- Four upright brackets stand inside a thin round bowl, 90 degrees apart. Each carries a strut from outside. A deck ties their upper ends; this part ties their lower ends, so that the bowl's 1 mm wall needn't take the struts' bending.
- The brackets' lower faces lie in one plane. Each has two M4 threads, 164 mm from the bowl's axis and 17 mm to either side of the bracket's centre line.
- The bowl's inside radius here is 179 mm.
- Equipment and cables need a clear circle of 280 mm diameter in the middle.
- Load: up to 300 N radially at each bracket, inward or outward.
- Dry, sealed bay.
- One per aircraft, 24 a year.

Four feet that push outward or inward are best tied by a closed hoop. Separate bars across the middle would block the equipment.

The hoop is flat 5052 sheet, 2 mm thick, with radii of 154 and 176 mm. That leaves 3 mm to the bowl's wall and a 308 mm opening. The eight 4.5 mm holes lie 165 mm from the axis, almost in the middle of the 22 mm band, so there are more than 8 mm of metal on both sides of each.

The worst case is two opposite feet pushed out and the other two in. The hoop then bends with 0.5 × 300 × 165 = 24,800 N mm. Across a hole the section is 160 mm³, so the stress is 155 MPa, below the 190 MPa or so at which 5052-H32 yields.

The part is laser-cut and needs no bending or tapping. Anodising protects it.

The part in CadQuery (millimetres):

```python
"""Bracket ring."""

import math
import cadquery as cq

AXES = (0, 90, 180, 270)
CLEAR = {3: 3.4, 4: 4.5, 5: 5.5, 6: 6.6, 8: 9, 10: 11}
BRACKET_X = (104, 164)
BRACKET_Y = 17
BRACKET_RING, BRACKET_RING_T = (154, 176), 2


def turned(points, angles):
    """The points, repeated about the axis."""
    return [
        (x * math.cos(a) - y * math.sin(a), x * math.sin(a) + y * math.cos(a))
        for a in map(math.radians, angles)
        for x, y in points
    ]


BRACKET_PORTS = [[(x, s * BRACKET_Y) for s in (-1, 1)] for x in BRACKET_X]  # each bracket's inner and outer pair of screws; the ring takes the outer one, by the bowl's wall

hoop = (
    cq.Workplane("XY")
    .circle(BRACKET_RING[1])
    .circle(BRACKET_RING[0])
    .extrude(BRACKET_RING_T)
    .faces(">Z")
    .workplane(origin=(0, 0, BRACKET_RING_T))
    .pushPoints(turned(BRACKET_PORTS[1], AXES))
    .hole(CLEAR[4])
)

result = hoop
```
